- Job: one half of a clamp collar that holds a hub in place on a shaft by friction. The same piece, turned 180° about the shaft, must serve as the opposite half.
- Datum: shaft axis as Z, with the hub's end face at Z +15 and the hub beyond it. This half lies on +Y.
- Shaft: 30 mm h6, plain, must not be marked. Hub face: flat, 50 mm across, square to the shaft.
- Own screw: M6, axis at X +21.5, Z 7.5, pointing to −Y. Head 10 mm across, 6 high (bearing circle at least 9.38), underside at Y +7, fillet up to 6.8 mm across.
- Opposite half's screw: M6, axis at X −21.5, Z 7.5, tip at Y +11.
- Opposite half ends at Y −0.8; the halves must never touch when clamped.
- Load: up to 8.2 kN from each screw; 1 kN of thrust from the hub.
- Room: 65 mm circle, 17 mm along the shaft. Mass: 90 g at most.
- Damp hall, neutral cleaner, no flaking coat.
- 6,000 a year, at low machining cost.

The halves must match round one bore, so I turn a full ring from bar, drill and tap it, then saw it in two. A 1.6 mm cut puts this half's end faces at Y +0.8 and keeps the gap open.

The head bears on about 28 mm², so 8.2 kN gives some 290 MPa. Cold-drawn stainless 303 with a yield of 310 MPa carries that, cuts freely and needs no coat.

A 10.5 mm flat-floored pocket takes the head. The 6.6 mm hole below it is chamfered to 7.2 mm to clear the fillet. At the other end the M6 thread runs out through the rim, but only from Y 11.35, just beyond the screw tip.

The rim is 54 mm across and the width 15 mm, which leaves 2.25 mm beside the pocket, less at the rim chamfers. A rim that covered the heads would break the mass limit.

Bore and hub face are cut in one chucking, and two shallow grooves mark that face. The bore is finished 0.012 to 0.050 mm oversize, so the sawn corners do not pinch the shaft.

The part in build123d (millimetres):

```python
"""Collar half. The shaft's axis is Z, the back face lies on z = 0 and the half on +Y."""

from build123d import *

BORE = 30  # takes a plain shaft, 30 h6 to ISO 286
OUTSIDE = 54
WIDTH = 15
RIM_CHAMFER = 1
RIM_BLEND = 1  # radius on both edges of the rim chamfers
BORE_CHAMFER = 0.8
GROOVE_CIRCLES = (38, 42)  # they mark the face that is square to the bore
GROOVE_WIDTH = 0.55  # the narrowest that the lathe cuts in a face
GROOVE_DEPTH = 0.15
GAP = 1.6  # saw cut, which stays open on the shaft
THREAD = 6
SCREW_SPACING = 43
SCREW_X = SCREW_SPACING / 2
SCREW_Z = WIDTH / 2
CLEARANCE_HOLE = 6.6  # ISO 273 medium
COUNTERBORE = 10.5
SEAT = 7  # from the middle of the saw cut to the floor under the head
SEAT_CHAMFER = 7.2  # across; it clears the fillet of a screw that lies off centre
LEAD_IN = 6.4  # mouth of the thread: the cone in which the clearance hole of the other half ends
DRILL_POINT = 140

sawn_face = Plane.XZ.offset(-GAP / 2)
with BuildPart() as half:
    with BuildSketch(Plane.XZ) as section:
        with Locations((BORE / 2, 0)):
            Rectangle((OUTSIDE - BORE) / 2, WIDTH, align=Align.MIN)
        chamfer(section.vertices().group_by(Axis.X)[0], BORE_CHAMFER)
        chamfer(section.vertices().group_by(Axis.X)[-1], RIM_CHAMFER)
        fillet(section.vertices().sort_by(Axis.X)[-4:], RIM_BLEND)
        # Grooves in the working face; the back face is plain
        with Locations([(d / 2, WIDTH) for d in GROOVE_CIRCLES]):
            Rectangle(GROOVE_WIDTH, GROOVE_DEPTH, align=(Align.CENTER, Align.MAX), mode=Mode.SUBTRACT)
    revolve(axis=Axis.Z)
    split(bisect_by=sawn_face, keep=Keep.BOTTOM)
    # One end seats its own screw on a flat floor
    with Locations(Plane((SCREW_X, OUTSIDE / 2, SCREW_Z), z_dir=(0, 1, 0))):
        CounterBoreHole(CLEARANCE_HOLE / 2, COUNTERBORE / 2, OUTSIDE / 2 - SEAT)
    with Locations(Plane((SCREW_X, SEAT, SCREW_Z), z_dir=(0, 1, 0))):
        CounterSinkHole(CLEARANCE_HOLE / 2, SEAT_CHAMFER / 2, counter_sink_angle=90)
    # The other end is tapped M6 x 1 6H for the opposite screw; the thread runs out through the rim
    with Locations(sawn_face), Locations((-SCREW_X, SCREW_Z)):
        CounterSinkHole(THREAD / 2, LEAD_IN / 2, counter_sink_angle=DRILL_POINT)

result = half.part
```
